The rear and floor of a welded oil tank on a tractor attachment. The front sheet and two side walls are given.

Profile, in mm rearward and up from the front lower corner, along the middle of the sheet: from the seam with the front sheet at (342.5, 327.5) to (372, 307), (372, 170), (202, 0) and the front wall at (0, 0).

- Side walls, half width to mid-sheet: 281 at the floor, 312 from 81 to 136 high, then narrowing to 251 at 348.
- A suction fitting, 50.8 mm outside, passes square through the lower slope, 195 mm left of centre as seen from the front, and 55 mm from the slope's lower corner, measured along the slope.
- Hydraulic oil, vented, at most 0.2 bar; vibration, rain.
- No leaks; 60 a year.

Every corner of an oil tank is a weld that can leak, unless it is a bend. The profile has three corners between the front seam and the floor's front edge, so I fold all four faces from one sheet: bends of 55°, 45° and 45°, with 4 mm inside radius. At 60 a year, laser and press brake need no tools of their own.

The sheet is 3 mm S235, which bends and welds easily. The widest face is the slope, 240 mm. At 0.2 bar, held at its edges, it sees 0.02 MPa × (240/3.04)² / 2 = 62 MPa.

The blank's edges follow the side walls' changing width and stand about 1 mm past their outer faces at the rear wall, which leaves a ledge for the corner weld. At the floor, where the walls lean out by 21°, the ledge is only 0.3 mm, so the weld there must take in the floor's edge as well. The suction hole is 51.2 mm, 0.2 mm all round the fitting. It is cut in the flat and comes out square to the slope after bending.

The part in CadQuery (millimetres):

```python
"""Tank back.

The origin is in mid-sheet, at the middle of the edge that meets the front sheet.
y runs down the top slope, z out of the tank, and -x is left as seen from the front.
"""

import math
import cadquery as cq

T3 = 3.04
SLIP = 0.2
TANK_H, TANK_R = 348, 4
TANK_LINE = [(0, 0), (0, 175), (125, TANK_H), (313, TANK_H), (372, 307), (372, 170), (202, 0)]
TANK_SIDE = [(281, 0), (312, 81), (312, 136), (251, TANK_H)]
SUCTION_D = 50.8
SUCTION_X = -195
SUCTION_S = 55


def mirrored(half):
    """A whole outline from its right half."""
    return [*half, *[(-x, *rest) for x, *rest in reversed(half)]]


def setback(t, angle, radius):
    return (radius + t / 2) * math.tan(math.radians(abs(angle) / 2))


def at_height(line, z):
    """The first coordinate of a rising line at height z."""
    a, b = next(((a, b) for a, b in zip(line, line[1:]) if z <= b[1]), line[-2:])
    return a[0] + (b[0] - a[0]) * (z - a[1]) / (b[1] - a[1])


def half_width(z):
    """Half the sheet's width at height z of the tank."""
    return at_height(TANK_SIDE, z) + T3 / 2 + 1


def stretch_plane(a, b):
    """The mid-sheet plane of a stretch in the tank: y runs from a to b, z out of the tank."""
    return cq.Plane(origin=(0, *a), xDir=(1, 0, 0), normal=(0, a[1] - b[1], b[0] - a[0]))


TANK_SEAM = tuple((a + b) / 2 for a, b in zip(*TANK_LINE[3:5]))
BACK_LINE = [TANK_SEAM, *TANK_LINE[4:], (T3 / 2, 0)]

pieces = []
start = 0
for i, (a, b) in enumerate(zip(BACK_LINE, BACK_LINE[1:])):
    plane = stretch_plane(a, b)
    length = math.dist(a, b)
    last = i + 2 == len(BACK_LINE)
    angle = back = 0
    if not last:
        c = BACK_LINE[i + 2]
        angle = math.degrees((cq.Vector(*b) - cq.Vector(*a)).getAngle(cq.Vector(*c) - cq.Vector(*b)))
        back = setback(T3, angle, TANK_R)
    end = length - back

    # flat panel, with corners where the tank's sides change slope
    levels = sorted(
        (length * (z - a[1]) / (b[1] - a[1]), z)
        for _, z in TANK_SIDE[1:3]
        if min(a[1], b[1]) + 4 < z < max(a[1], b[1]) - 4
    )
    stations = [(start, a[1]), *levels, (end, b[1])]
    pieces.append(
        cq.Workplane(plane)
        .polyline(mirrored([(half_width(z), s) for s, z in stations]))
        .close()
        .extrude(T3 / 2, both=True)
    )

    # bend to the next panel
    if not last:
        section = cq.Plane(origin=plane.toWorldCoords((0, end, 0)), xDir=(1, 0, 0), normal=plane.yDir * -1)
        centre = -(TANK_R + T3 / 2)
        pieces.append(
            cq.Workplane(section)
            .rect(2 * half_width(b[1]), T3)
            .revolve(angle, (0, centre, 0), (-1, centre, 0))
        )
    start = back

sheet = pieces[0]
for piece in pieces[1:]:
    sheet = sheet.union(piece)

# suction hole
suction = (
    cq.Workplane(stretch_plane(*BACK_LINE[2:4]))
    .center(SUCTION_X, math.dist(*BACK_LINE[2:4]) - SUCTION_S)
    .circle(SUCTION_D / 2 + SLIP)
    .extrude(T3, both=True)
)
sheet = sheet.cut(suction)

# from the tank's frame to the seam's
seam = cq.Location(stretch_plane(*BACK_LINE[:2]))
result = cq.Workplane(obj=sheet.val().moved(seam.inverse))
```
